A telescope mount's polar drive has an output ring 45.97 mm across with six M5 threads, 10 mm deep, on a 27 mm circle, and this piece extends it to a larger flange that can only be screwed on from its far side. From the ring's end face as zero, the flange's flat web lies at 6 mm inside a 64 mm recess, with eight clearance holes for M3 on a 54 mm circle, four about each end of the y axis at 9° and 27° to either side of it, and four M5 cap heads, 8.5 mm wide and 5 high, stand out of the web towards the drive at x ±19 and y ±12 mm. A fixed oil seal surrounds the ring, 2.5 mm below its face, and needs 1 mm of clearance; the joint carries 30 N·m of torque and 28 N·m of bending, and 300 are built a year.

The flange must seat flat on this piece, so nothing may stand above its face. Six countersunk M5 screws fix it to the output, and four pockets, 10 mm wide and 5.2 deep, swallow the flange's screw heads. The pockets' floor, 0.8 mm at its thinnest, carries no screw load.

At about 5.5 kN a screw, friction on the 27 mm circle holds 6 × 5500 × 0.15 × 0.0135 = 67 N·m, over twice the peak.

The body is 63.9 mm across and 6 mm thick. A skirt reaches 1.4 mm down over the output ring to centre the piece, and stays 1.1 mm off the seal. It also makes the outer part 7.4 mm thick, where the eight M3 threads go right through.

I turn it from 6061-T6, with rim and recess in one chucking so that the flange runs true to the output.

The part in build123d (millimetres):

```python
"""Output adapter. z points away from the drive, and the output ring's end face lies at z = 37."""

from math import cos, radians, sin
from build123d import *

CLEARANCE = {2: 2.4, 3: 3.4, 4: 4.5, 5: 5.5, 6: 6.6}
COUNTERBORE = {4: 8, 5: 10, 6: 11}
COUNTERSINK = {3: 6.72, 5: 11.2}  # ISO 10642 heads
DRUM_PLAY = 0.1
EDGE, LEAD_IN = 0.5, 0.3  # chamfers
BLOCK_SCREWS = (38, 24)
OUTPUT_Z = 37
FLANGE_CIRCLE, FLANGE_STEP = 54, 18  # diameter, and degrees between the M3 holes, four about each end of the y axis
SPIGOT_L = 1.4
ADAPTER_D = 64
ADAPTER_T = 6
ADAPTER_SINK = 5.2
OUTPUT_D = 46
OUTPUT_CIRCLE = 27
DOWN = (Align.CENTER, Align.CENTER, Align.MAX)


def ring_of(circle, angles):
    """Points on a bolt circle."""
    return [(circle / 2 * cos(radians(a)), circle / 2 * sin(radians(a))) for a in angles]


def grid_of(w, h, centre=(0, 0)):
    """The four corners of a rectangle."""
    return [(centre[0] + i * w / 2, centre[1] + j * h / 2) for i, j in ((1, 1), (-1, 1), (-1, -1), (1, -1))]


OUTPUT_HOLES = ring_of(OUTPUT_CIRCLE, range(0, 360, 60))
FLANGE_HOLES = ring_of(FLANGE_CIRCLE, [side + (k - 1.5) * FLANGE_STEP for side in (90, 270) for k in range(4)])
BLOCK_HOLES = grid_of(*BLOCK_SCREWS)


def on(points, z, flip=False):
    """Places at height z; flipped ones look down."""
    return [Location((x, y, z), (180 * flip, 0, 0)) for x, y in points]


def turned(*corners):
    """Half a section about z, from corners (diameter, z) or (diameter, z, chamfer)."""
    with BuildSketch(Plane.XZ) as half:
        Polygon(*[(c[0] / 2, c[1]) for c in corners], align=None)
        for d, z, size in (c for c in corners if len(c) == 3):
            chamfer(half.vertices().sort_by_distance((d / 2, z, 0))[0], size)
    return half.sketch


def sink(d, depth):
    """Flat-bottomed holes at the current places."""
    Cylinder(d / 2, depth, align=DOWN, mode=Mode.SUBTRACT)


def countersink(size, depth):
    """Clearance holes with the seat of an ISO 10642 head."""
    sink(CLEARANCE[size], depth)
    Cone(size / 2, COUNTERSINK[size] / 2, (COUNTERSINK[size] - size) / 2, align=DOWN, mode=Mode.SUBTRACT)


low, top, d = OUTPUT_Z - SPIGOT_L, OUTPUT_Z + ADAPTER_T, ADAPTER_D - DRUM_PLAY
with BuildPart() as adapter:
    revolve(turned((0, OUTPUT_Z), (OUTPUT_D, OUTPUT_Z), (OUTPUT_D, low, LEAD_IN), (d, low, LEAD_IN), (d, top, EDGE), (0, top)), Axis.Z)
    with Locations(*on(OUTPUT_HOLES, top)):
        countersink(5, ADAPTER_T)
    with Locations(*on(FLANGE_HOLES, top)):
        sink(3, top - low)
    with Locations(*on(BLOCK_HOLES, top)):  # room for the cap heads on the flange's web
        sink(COUNTERBORE[5], ADAPTER_SINK)

result = adapter.part
```
